The roof of a toy helicopter, which swings upright to become a robot's back. Coordinates are for the upright pose: aft and up from the floor under the rear axle.

- Upper hinge at (-2.5, 93): two 2 mm pins stand out of brackets whose outer faces are 11.3 from the middle, and reach 14.85. The canopy turns on them.
- Lower hinge at (1, 37.5): a 2 mm pin, 19 long, turns in a lug 13.8 wide. The canopy grips its ends.
- Main rotor: axis pointing aft at height 71.5, bore 6.2, hubs 4.4 thick together. Four toes 0.65 high stand under the hub at radius 3.3 to 4.5. No blade may stop within 19 degrees of the tail: the longer ones reach 75 from the axis, and would strike the floor under the upright robot.
- A cap with a 3.8 peg, 5.5 long, is cemented into the spindle and retains the rotor.
- The head is held by one 2 mm screw at height 96.8. Its hollow is 9.0 wide at 103.6, and it mustn't twist.
- Hand loads to 20 N; 200,000 a year.

The canopy is an ABS shell with 1.2 walls, open towards the robot's front, so rotor spindle, head post and key all form along one pull. Only the hinge holes run across, and side cores make them. They go right through the flanks, so the pins can be pressed in from outside.

Ribs bring the bearings close to their neighbours: from about 11.6 at the upper hinge, with free holes of 2.2, and from 7.2 at the lower, where 1.98 holes grip the last 2.3 of the pin at each end.

The rotor turns on a moulded spindle of 6, bored for the cap's peg. Two ramps 0.65 high on the mast lie in line with the tail. On the level helicopter the rotor's toes slide off them, and the blades park about 20 degrees clear.

A single screw would let the head turn, so a key 8.9 wide fills its hollow.

The part in CadQuery (millimetres):

```python
"""Canopy."""

import math
import cadquery as cq

WALL = 1.2
DRAFT = 1
RIB_DRAFT = 0.6
PILOT_D = 1.6
BOSS_D = 4.4
PIN_TIGHT_D = 1.98
PIN_FREE_D = 2.2
LEAST_DRAFT = 0.55
CEMENT_GAP = 0.06
SPINE = (-3.5, 55.5)  # from the lower hinge to the upper
TAIL_HINGE = (1, 37.5)
CANOPY = (TAIL_HINGE[0] + SPINE[0], TAIL_HINGE[1] + SPINE[1])
PLAN, SIDE, FRONT = "XY", "YZ", "XZ"  # outlines are (x, y), (y, z) and (x, z)
DOWN = (0, 0, -1)
AHEAD = (0, -1, 0)


def box(u0, u1, v0, v1):
    return [(u0, v0), (u1, v0), (u1, v1), (u0, v1)]


def shrunk(outline, by):
    """An outline with each side moved inward."""
    turn = math.copysign(1, sum(a[0] * b[1] - b[0] * a[1] for a, b in zip(outline, outline[1:] + outline[:1])))
    out = []
    for a, p, b in zip(outline[-1:] + outline[:-1], outline, outline[1:] + outline[:1]):
        m, n = (cq.Vector(s[1] - t[1], t[0] - s[0], 0).normalized() * turn for s, t in ((a, p), (p, b)))
        step = (m + n) * (by / (1 + m.dot(n)))
        out.append((p[0] + step.x, p[1] + step.y))
    return out


def pad(view, outline, start, end, draft=0):
    """Extrudes an outline from start to end, narrowing by the draft."""
    way = -1 if view == FRONT else 1  # the normal of XZ is -y
    base = cq.Workplane(view).workplane(offset=way * start).polyline(outline).close()
    if not draft:
        return base.extrude(way * (end - start))
    tip = shrunk(outline, abs(end - start) * math.tan(math.radians(draft)))
    return base.workplane(offset=way * (end - start)).polyline(tip).close().loft(ruled=True)


def boss(centre, d, start, end, draft):
    """A round boss or hole along y from start to end, narrowing by the draft."""
    high = abs(end - start)
    narrow = d / 2 - high * math.tan(math.radians(draft))
    base = cq.Vector(centre[0], start, centre[1])
    return cq.Workplane(obj=cq.Solid.makeCone(d / 2, narrow, high, base, cq.Vector(0, math.copysign(1, end - start), 0)))


def pilot(centre, start, end):
    """The cored hole in which a screw cuts its thread."""
    return boss(centre, PILOT_D + abs(end - start) * math.tan(math.radians(LEAST_DRAFT)), start, end, LEAST_DRAFT)


def hull_faces(corners):
    """Centre and outward normal of each face of the convex hull, the largest face first."""
    points = [cq.Vector(*p) for p in corners]
    normals = {}
    for i, a in enumerate(points):
        for j, b in enumerate(points[:i]):
            for c in points[:j]:
                normal = (b - a).cross(c - a)
                if normal.Length < 1e-6:
                    continue
                normal = normal.normalized()
                heights = [(p - a).dot(normal) for p in points]
                if min(heights) < -1e-6 and max(heights) > 1e-6:
                    continue
                ring = tuple(k for k, h in enumerate(heights) if abs(h) < 1e-6)
                normals[ring] = normal * (-1.0 if max(heights) > 1e-6 else 1.0)
    faces = []
    for ring, normal in normals.items():
        centre = sum((points[k] for k in ring), cq.Vector(0, 0, 0)) * (1 / len(ring))
        arms = [points[k] - centre for k in ring]
        u = arms[0].normalized()
        v = normal.cross(u)
        arms.sort(key=lambda p: math.atan2(p.dot(v), p.dot(u)))
        area = sum(p.cross(q).dot(normal) for p, q in zip(arms, arms[1:] + arms[:1])) / 2
        faces.append((area, centre, normal))
    faces.sort(key=lambda f: -round(f[0], 4))
    return [(centre, normal) for _, centre, normal in faces]


def faceted(corners, wall=0, edge=0, open_to=(), centred=True):
    """The faceted body over its corners, with edges of that radius; with wall, the room inside, open toward the ways given."""
    corners = [*corners, *((-x, y, z) for x, y, z in corners if centred and x)]
    low = [min(c) - 10 for c in zip(*corners)]
    high = [max(c) + 10 for c in zip(*corners)]
    body = cq.Workplane().box(*(b - a for a, b in zip(low, high)), centered=False).translate(tuple(low))
    done = []
    for centre, out in hull_faces(corners):
        if all(out.dot(n) < 0.997 or abs(out.x + n.x) < 1e-6 < abs(n.x) for n in done):
            done.append(out)
            depth = -3 if any(out.dot(cq.Vector(*way).normalized()) > 0.9 for way in open_to) else wall + edge
            outside = cq.Workplane(cq.Plane(centre - out * depth, normal=out)).box(400, 400, 400, centered=(True, True, False))
            body = body.cut(outside, clean=False)
    if edge:
        hollow = body.solids().val().shell([], edge)
        body = cq.Workplane(obj=cq.Solid.makeSolid(max(hollow.Shells(), key=lambda s: s.Area())))
    return body


TAIL_LUG_X = 6.9
BRACKET_X = (7, 11.3)
CANOPY_RIM = [(-5, 120), (-5, 79), (-8, 75.5), (-8, 47), (-5, 33), (30, 33), (30, 120)]
CABIN = [(17.9, -9, 93.7), (17.4, -9, 80), (13.2, -9, 31.8), (11.4, 1.9, 100.7), (9.5, 8.3, 92.8), (9.2, 9.3, 80), (8.5, 9.3, 64), (7.4, 5.8, 41), (8.7, 3.7, 35.4)]
NACELLE = [(15.6, -11, 76), (14.9, -11, 45.5), (14.9, 2.6, 74), (14.2, 1.6, 46.2), (11.5, 6.2, 73.5), (10.5, 4.4, 46.4), (12.6, 0.8, 78.4), (12.9, -11, 79), (5, 4.2, 77), (5, 3, 47), (5, -11, 79), (5, -11, 45.5)]
DECK = [(9.6, 62.8), (5.4, 55), (3.9, 38), (3.9, 30), (15, 30), (15, 62.8)]  # the roof drops behind the mast
GLAZING = [(-3.7, 112.3), (-2.8, 113.2), (0.7, 108.6), (2, 100), (0.6, 100), (-0.7, 108)]
GLAZING_PLAN = [(11.5, 99), (8.5, 108.5), (6.2, 113.4)]
SIDE_WINDOW = [(10.1, 92.6), (10, 84.4), (13, 82.6), (17, 82.6), (17, 95.8), (11.5, 95.8)]
SIDE_SILL = [(12, 81), (3, 81), (-1.8, 87), (-1.4, 90.6), (3.4, 96.4), (12, 96.4)]
WINDOW_FRAME = [(9.9, 93.4), (9.7, 83.4), (13.1, 81.2), (15.2, 86.6), (15.1, 91), (12.9, 96.9), (11.3, 96.9)]
DOOR_SILL = [(14.6, 84.4), (15.9, 86), (16.1, 92.6), (15.6, 92.6), (15.4, 86.4), (14.6, 85.6)]
DOOR_STUDS = [(10.5, 81.2), (15.2, 81)]
NACELLE_BARS = [(box(9, 17, 48.6, 49.8), 9), (box(9, 17, 72.4, 73.6), 9), (box(12.3, 13.4, 73, 80), 9), (box(9, 17, 73, 78.8), 1.5)]
ROTOR_Z = 71.5
MAST_TOP = 14.2
MAST_D = 9.4
ROTOR_PLAY = 0.15
BAR_HUB_T = 2.2
SPINDLE_D = 6
CAP_PEG_D = 3.8
RAMP_R = (3.3, 4.5)
RAMP_H = 0.65
RAMP_SLOPE = 30
BAR_Y = MAST_TOP + 2 * RAMP_H + 0.05  # the lower hub's underside, with the toes lifted over the ramps
SPINDLE_TOP = BAR_Y + 2 * BAR_HUB_T + ROTOR_PLAY
CHIN_SCREW = (0, 96.8)
CHIN_SEAT = -9.3
HEAD_KEY = box(-4.45, 4.45, 103, 104.2)  # it fills the head's width, and keeps it straight on its one screw

mast = (0, ROTOR_Z)
canopy = faceted(CABIN, edge=0.6).cut(pad(SIDE, DECK, -20, 20))

# Frame, sill and pane of each door, and two studs behind it
frame = pad(FRONT, WINDOW_FRAME, -6, 10).intersect(faceted(CABIN, -0.25))
canopy = canopy.union(frame.mirror("YZ", union=True))
sill = pad(FRONT, DOOR_SILL, -6, 10).intersect(faceted(CABIN, -0.2))
canopy = canopy.union(sill.mirror("YZ", union=True))
pane = pad(FRONT, SIDE_WINDOW, 11, -3, RIB_DRAFT).intersect(pad(SIDE, SIDE_SILL, 0, 20)).cut(faceted(CABIN, 0.3))
canopy = canopy.cut(pane.mirror("YZ", union=True))
stud_skin = faceted(CABIN, -0.3)
for x, z in DOOR_STUDS:
    stud = pad(FRONT, box(x - 0.35, x + 0.35, z - 0.6, z + 0.6), -6, 10).edges("|Y").fillet(0.3).intersect(stud_skin)
    canopy = canopy.union(stud.mirror("YZ", union=True))

canopy = canopy.union(faceted(NACELLE, edge=2.2, centred=False).mirror("YZ", union=True))
bar_skin = faceted(NACELLE, -0.22, 2.42, centred=False)
for outline, top in NACELLE_BARS:
    bar = pad(FRONT, outline, -9, top, RIB_DRAFT).intersect(bar_skin)
    canopy = canopy.union(bar.mirror("YZ", union=True))

column = (
    cq.Workplane("XY", origin=(0, 0, ROTOR_Z))
    .polyline([(0, 8), (7.6, 8), (7.4, 12.3), (MAST_D / 2 + 0.1, 12.3), (MAST_D / 2, MAST_TOP),
               (SPINDLE_D / 2, MAST_TOP), (SPINDLE_D / 2 - 0.055, SPINDLE_TOP), (0, SPINDLE_TOP)])
    .close()
    .revolve(360, (0, 0, 0), (0, 1, 0))
    .edges(cq.selectors.RadiusNthSelector(-2))
    .fillet(0.8)
)
half = RAMP_H / math.tan(math.radians(RAMP_SLOPE))
ramps = pad(PLAN, [(-half, MAST_TOP), (half, MAST_TOP), (0, MAST_TOP + RAMP_H)], ROTOR_Z - RAMP_R[1], ROTOR_Z + RAMP_R[1])
canopy = canopy.union(column).union(ramps).intersect(pad(SIDE, CANOPY_RIM, -16.3, 16.3))

room = faceted(CABIN, WALL, open_to=[AHEAD, DOWN, (0, -0.53, 0.85)]).cut(pad(SIDE, shrunk(DECK, -WALL), -20, 20))
canopy = canopy.cut(room)
canopy = canopy.cut(faceted(NACELLE, WALL, 1, open_to=[AHEAD], centred=False).mirror("YZ", union=True))
canopy = canopy.cut(boss(mast, 12.6, 6, 11.1, DRAFT))
canopy = canopy.cut(boss(mast, 6.6, 11, MAST_TOP - WALL, DRAFT))
canopy = canopy.cut(
    cq.Workplane("XZ", origin=(0, 11, ROTOR_Z)).circle((CAP_PEG_D + CEMENT_GAP) / 2).extrude(11 - SPINDLE_TOP)
)
glazing_plan = GLAZING_PLAN + [(-x, z) for x, z in reversed(GLAZING_PLAN)]
canopy = canopy.union(pad(SIDE, GLAZING, -13, 13).intersect(pad(FRONT, glazing_plan, -5, 3, DRAFT)))

# Post and key of the head
post = boss(CHIN_SCREW, BOSS_D + 0.2, 8, CHIN_SEAT + WALL, DRAFT)
canopy = canopy.union(post.intersect(faceted(CABIN, 0.5, open_to=[AHEAD, (0, -0.53, 0.85)])))
canopy = canopy.union(boss(CHIN_SCREW, BOSS_D - 0.1, -2, CHIN_SEAT + WALL, DRAFT))
canopy = canopy.cut(pilot(CHIN_SCREW, CHIN_SEAT + WALL, 1))
canopy = canopy.union(pad(FRONT, HEAD_KEY, 0.8, -6.5, RIB_DRAFT))

# Bearing ribs and pin holes of both hinges, way for the tail's lug
rib_skin = faceted(CABIN, 0.5)
for (y, z), x, roof in ((CANOPY, BRACKET_X[1] + 0.15, 9), (TAIL_HINGE, TAIL_LUG_X + 0.2, 3.5)):
    rib = pad(FRONT, box(x, 17, z - 2.3, z + 2.3), roof, y - 2.3, RIB_DRAFT).intersect(rib_skin)
    canopy = canopy.union(rib.mirror("YZ", union=True))
canopy = canopy.cut(pad(FRONT, box(-TAIL_LUG_X - 0.4, TAIL_LUG_X + 0.4, 30, TAIL_HINGE[1] + 3.6), -9, 10, RIB_DRAFT))
for hinge, d in ((CANOPY, PIN_FREE_D), (TAIL_HINGE, PIN_TIGHT_D)):
    canopy = canopy.cut(cq.Workplane("YZ", origin=(-18, 0, 0)).moveTo(*hinge).circle(d / 2).extrude(36))

result = canopy
```
